A drone's landing leg must lock by itself when it swings open and be released by a thumb. The locking piece slides along the arm in a guide 6.3 mm high and 1.2 deep, held by a shoulder screw, 3.96 mm in diameter and 5 long under an 8 mm head. Taking that screw as datum, the open leg's ledge lies 3.3 mm above it, from 15.6 to 12 mm inboard, and presses down with about 90 N when the foot drags. As the leg opens, its horn pushes the piece outboard, at up to about 43° to the sliding direction. A spring, 3.7 mm in diameter and 8.5 long as fitted, bears on the screw's shoulder and gives only 2 to 4 N. Dew and grit get in. The yearly number is 2,000, for left and right corners alike.

With so little spring force, friction decides this piece. Pushed at 43°, dry aluminium would bind, so the anodised catch gets a PTFE dry film on its sliding faces. I mill it from 7075-T6, which takes the 90 N on a small nose.

The body is 21.4 mm long, 6.2 high in the 6.3 guide, and 4.9 thick under the screw head, which leaves 0.1 of play in height and in thickness before coating. Its nose reaches 14.6 mm inboard and overlaps the ledge by 2.6 mm. A travel of 4 mm takes it clear.

The screw passes through a 4.1 mm slot whose two ends are the stops, so no other piece is needed. The spring lies in a channel, 3.9 mm deep and open to the back. In front, 1 mm of metal covers the inboard 4.5 mm of the spring; the rest lies behind the screw's slot, where about 2 mm stays open to grit beside the screw head while the catch is at rest. At the outboard end a rib, 4 mm high and 2.5 wide, gives the thumb its hold. The shape is symmetrical about its length, so one piece fits both hands.

The part in CadQuery (millimetres):

```python
"""Leg catch. z = 0 is its back, on the floor of the arm's guide. One piece for all corners."""

import math
import cadquery as cq

POCKET_R = 1.6
BOLT_TIP_X = 5
BOLT_L = 14.5
BOLT_BORE_X = 28
SPRING_D = 3.7
SPRING_L = BOLT_BORE_X - BOLT_TIP_X - BOLT_L
SHOULDER_D = 4
SHOULDER_L = 5
CATCH_H = 6.2
CATCH_NOSE = -14.6
CATCH_TAIL = 6.8
CATCH_TRAVEL = 4
CATCH_PLAY = 0.1
CATCH_SLOT_W, CATCH_CHANNEL_DEPTH, THUMB_RIB_W, THUMB_RIB_H = 4.1, 3.9, 2.5, 4
CATCH_T = SHOULDER_L - CATCH_PLAY

CATCH_SPRING_X = -SHOULDER_D / 2 - SPRING_L  # the spring lies between the catch and the shoulder of its screw


def catch_outline():
    """The horn of the opening leg pushes the nose back, which then snaps in under it. A PTFE dry film lets it slide on horn and guide."""
    return (
        cq.Sketch()
        .push([((CATCH_NOSE + CATCH_TAIL) / 2, 0)])
        .rect(CATCH_TAIL - CATCH_NOSE, CATCH_H)
        .reset()
        .vertices("<X")
        .fillet(0.4)
        .reset()
        .vertices(">X")
        .fillet(POCKET_R)
        .reset()
    )


def catch_slots():
    """The spring's channel, and the screw's slot, whose ends are the stops."""
    r, slack = CATCH_SLOT_W / 2, (CATCH_SLOT_W - SHOULDER_D) / 2
    return [
        cq.Workplane("XY").center((x - slack) / 2, 0).slot2D(-slack - x + CATCH_SLOT_W, CATCH_SLOT_W)
        for x in (CATCH_SPRING_X + math.sqrt(r ** 2 - (SPRING_D / 2) ** 2), slack - CATCH_TRAVEL)
    ]


channel, slot = catch_slots()
catch = (
    cq.Workplane("XY")
    .placeSketch(catch_outline())
    .extrude(CATCH_T + THUMB_RIB_H)
    .cut(  # leaves a rib for the thumb
        cq.Workplane("XY", origin=(CATCH_TAIL - THUMB_RIB_W, 0, CATCH_T))
        .box(CATCH_TAIL - CATCH_NOSE, CATCH_H, THUMB_RIB_H, centered=(False, True, False))
        .translate((CATCH_NOSE - CATCH_TAIL, 0, 0))
    )
    .cut(channel.extrude(CATCH_CHANNEL_DEPTH))
    .cut(slot.extrude(CATCH_T))
)

result = catch
```
